- Job: hold a drone's two frame plates apart above a landing leg, and carry part of the leg's landing moment into both.
- The plates' facing sides are 28 mm apart.
- From below come two M3 screws, 7 mm apart in the direction in which the leg leans. They also hold the leg's socket and enter 6 mm past the plate.
- From above comes one M3 screw, midway between those two, entering 6.5 mm.
- Worst landing: 114 N upward per brace, acting 84 mm outboard of its centre, so 9.6 N m.
- Outdoors, dry, -10 to +40 °C.
- 2,000 a year.

The moment is greatest at the lower plate and fades towards the upper one, so the shape follows it. The foot is 14 mm wide for its first 10 mm, then the sides taper to 7 mm at the head. The wide direction lies in the plane of the moment, and the thickness is 6 mm throughout.

At the worst landing the foot tips about its outer edge. The inner screw, 10.5 mm from that edge, then carries about 750 N, or 150 MPa in an M3. The full 9.6 N m on the 14 x 6 mm foot, less its two threads, makes about 56 MPa.

6061 is ample for that and takes threads well. The outline is milled from flat bar. All three threads are 8 mm deep, and 1.5 mm of metal stays on each side of them.

The part in build123d (millimetres):

```python
"""Leg brace. Spaces the centre plates, and shares a landing's moment between them. The leg socket's screws go into its foot."""

from build123d import *

FRAME_GAP = 28
POST_THREAD = 8
BRACE_PITCH = 7
BRACE_W, BRACE_HEAD, BRACE_T, BRACE_FOOT_H = 14, 7, 6, 10
BRACE_TAPS = (BRACE_PITCH / 2, -BRACE_PITCH / 2)


def spun(profile):
    """A body of revolution about z, from its (radius, z) outline."""
    with BuildPart() as body:
        with BuildSketch(Plane.XZ):
            Polygon(*profile, align=None)
        revolve(axis=Axis.Z)
    return body.part


def tapped(d, pitch, depth):
    """A blind thread from z = 0 downward, and the core hole that runs on under it."""
    core, floor = (d - pitch) / 2, -depth - 3 * pitch
    return spun([(0, 0), (d / 2, 0), (d / 2, -depth), (core, -depth), (core, floor), (0, floor - 0.6 * core)])


def brace_profile():
    half = [(BRACE_W / 2, 0), (BRACE_W / 2, BRACE_FOOT_H), (BRACE_HEAD / 2, FRAME_GAP)]
    with BuildSketch() as side:
        Polygon(*half, *[(-x, z) for x, z in reversed(half)], align=None)
    return side.sketch


with BuildPart() as brace:
    extrude(Plane.XZ * brace_profile(), amount=BRACE_T / 2, both=True)
    with Locations(Pos(0, 0, FRAME_GAP), *[Pos(x, 0) * Rot(180, 0, 0) for x in BRACE_TAPS]):
        add(tapped(3, 0.5, POST_THREAD), mode=Mode.SUBTRACT)

result = brace.part
```
